- Stiffens the edge of a sheet steel cabinet cover and presses on its dust seal. Two covers per machine, mirror images of each other, 400 pieces a year.
- Cover skin: 1.5 mm steel, 454 mm wide and 864 high, corner radius 20. From its middle, the left edge ends 96 mm lower than the right, and a 23.4° slope joins it to the top edge. The part follows this outline.
- The skin's inner face stands 19.5 mm off the cabinet wall.
- Foam seal on the wall: 10 mm wide under the cover's edge, 6.1 mm high when free. It seals well when squeezed to 4.5 mm.
- On one of the covers, hidden hinges lie along the taller edge: knuckles 8.6 mm in diameter, their axis 6 mm in from the edge.
- Cardboard dust, indoors.

The height follows from the seal: 19.5 mm to the wall less 4.5 mm of squeezed foam leaves 15 mm. The thickness follows from the hinge. Its knuckle comes within 6 - 4.3 = 1.7 mm of the cover's edge, so a 1.5 mm band just passes it, with 0.2 mm to spare. That is bare steel: 0.08 mm of powder on both faces would leave 0.04 mm. Band and knuckles are therefore masked where they pass each other, and a 0.2 mm shim sets the gap in the welding jig.

That makes the part a flat bar of 15 x 1.5 mm S235, about 2,520 mm long, bent on edge-up to a closed ring with five corners. Folding flanges on the skin itself would leave open corners at every radius, and dust would find them. A separate ring runs round the 20 mm corners without a break.

The ends meet in the middle of the bottom edge with a 0.4 mm gap, on a straight stretch away from the bends. Left open, it lets dust past the seal over the ring's whole height. A butt weld closes it over all 15 mm, ground flush on both edges: one presses on the foam, the other lies on the skin, and on the mirrored cover the ring is turned over. The ring is welded to the skin, which holds it to shape, and the two are powder-coated together.

CAD program (CadQuery, mm):

```python
"""Sloped rim. x and y count from the cover's middle; z = 0 is the edge on the squeezed foam, 4.5 mm off the cabinet wall, and the skin lies on z = 15. On the mirrored cover the ring is turned over."""

import math
import cadquery as cq

ROOF_Z = 1050
BROW_Z = 905
SLOPE_L = 335
SLOPE = math.degrees(math.atan2(ROOF_Z - BROW_Z, SLOPE_L))
SKIN = 1.5
RIM_H = 15
DOOR_R = 20
DOOR_W = 458
DOOR_H = 864
SLOPE_DOOR_DROP = 96


def slab(points, r, z0, z1):
    """Extrudes the outline at a distance r round the points between two heights."""
    return cq.Workplane("XY").workplane(offset=z0).polyline(points).close().offset2D(r).extrude(z1 - z0)


_right, _top = DOOR_W / 2 - DOOR_R - 2, DOOR_H / 2 - DOOR_R
SLOPE_DOOR = [(_right, -_top), (_right, _top), (SLOPE_DOOR_DROP / math.tan(math.radians(SLOPE)) - _right, _top),
              (-_right, _top - SLOPE_DOOR_DROP), (-_right, -_top)]  # the shorter, left edge lies at -x

# closed: a butt weld fills the 0.4 mm between the bar's ends, at x = 0 on the bottom edge
band = slab(SLOPE_DOOR, DOOR_R, 0, RIM_H).cut(slab(SLOPE_DOOR, DOOR_R - SKIN, 0, RIM_H))

result = band
```
